One person works a tube bender by pulling on this part with up to 500 N, about a metre from the lever's pivot. It slides into a 40.5 mm round socket, 82 mm long, whose near face is 162 mm from the pivot, and it may stand out up to 20 mm through that face. A screw at the middle of the socket's length locks it with a plain tip, 5.5 mm across and 4 mm long. The part is also pulled out at times and used in a second socket of the same bore. It should be light to handle and comfortable to grip. The workshop is dry, and the order is for 500 a year.

For a part that is carried about and loaded in bending, tube is the natural choice. A stock size of 40 x 2.5 mm slides into the 40.5 mm socket and weighs about 2 kg.

I saw it to 900 mm. With 17 mm standing out through the near face, its far end lies 1,045 mm from the pivot, which puts the hand at about a metre. Some 800 mm is then free beyond the socket. Even with 500 N at the very end, the tube sees 400 N m on 2,600 mm³, or 154 N/mm², less than half the yield of S355.

A 6 mm hole through one wall, 58 mm from the inner end, takes the screw's tip. The tip holds the tube against sliding and turning without denting it. Powder coating gives a smooth grip.

CAD program (OpenSCAD, mm):

```openscad
// Handle. It runs along z from its inner end, which lies 145 mm from the lever's pivot.
// BLOCK_AT (the socket's middle) and HANDLE_START are measured from that pivot.

$fn = 96;

BLOCK_AT = [203, 29];
HANDLE_D = 40;
HANDLE_START = 145;
HANDLE_L = 900;
HANDLE_WALL = 2.5;
DOG_HOLE = 6;
eps = 0.1;

module tube() {
    difference() {
        cylinder(d = HANDLE_D, h = HANDLE_L);
        translate([0, 0, -eps])
            cylinder(r = HANDLE_D / 2 - HANDLE_WALL, h = HANDLE_L + 2 * eps);
        translate([0, -HANDLE_D / 2 - eps, BLOCK_AT[0] - HANDLE_START])
            rotate([-90, 0, 0])
                cylinder(d = DOG_HOLE, h = 2 * HANDLE_WALL + eps);
    }
}

tube();
```
